- Axle for the spinning wooden knob on a hand drill's crank. Datum: the top face of the crank arm.
- Arm: 3.42 mm thick, with a 6 mm hole, 11.5 mm wide there. Nothing may reach more than 5 mm below its underside, where fingers pass.
- Knob: 7.5 mm bore, 43.5 mm long, 12 mm across at its lower end. It must spin freely with 0.5 to 1 mm of end play.
- Washer above the knob: 4 mm bore, 1.5 mm thick, 12 mm across. It must stay on for good.
- Load: 100 N sideways, 30.5 mm above the knob's lower end.
- Yearly need: 400.

Both ends have to stay fixed for good in little height, so the pin is riveted at each end. That calls for steel that spreads without cracking; S355 does, and it turns well enough from bar.

A flange, 11 mm across and 1.5 mm thick, stands on the arm and carries the knob. Below it, a 6 mm foot passes through the arm and spreads into a head 9 mm across and 1.8 mm high. The foot is the weakest section: 100 N × 32 mm / 21 mm³ = 152 MPa, under half the yield.

The 7 mm body leaves the wood 0.5 mm to run in. It ends in a shoulder 45.7 mm above the arm, which gives the knob 0.7 mm of end play however hard the tip is peened. The 4 mm tip holds the washer under a 6 mm head.

The model, in CadQuery:

```python
"""Knob pin."""

import cadquery as cq

ARM_THICK = 3.42  # 10 gauge sheet
KNOB_LENGTH = 43.5
KNOB_WASHER_THICK = 1.5
KNOB_PIN_D = 7
KNOB_PLAY = 0.7
FOOT_D = 6
TIP_D = 4
FLANGE_D, FLANGE_THICK = 11, 1.5  # the knob pin stands on it, under the knob's neck
FOOT_HEAD = (9, 1.8)  # across and high
TIP_HEAD = (6, 1.5)  # peened over the washer

pin = (
    cq.Workplane("XY", origin=(0, 0, -ARM_THICK - FOOT_HEAD[1]))
    .circle(FOOT_HEAD[0] / 2).extrude(FOOT_HEAD[1])
    .faces(">Z").workplane().circle(FOOT_D / 2).extrude(ARM_THICK)
    .faces(">Z").workplane().circle(FLANGE_D / 2).extrude(FLANGE_THICK)
    .faces(">Z").workplane().circle(KNOB_PIN_D / 2).extrude(KNOB_LENGTH + KNOB_PLAY)
    .faces(">Z").workplane().circle(TIP_D / 2).extrude(KNOB_WASHER_THICK)
    .faces(">Z").workplane().circle(TIP_HEAD[0] / 2).extrude(TIP_HEAD[1])
    .faces("<Z or >Z").edges().fillet(1.4)
)

result = pin
```
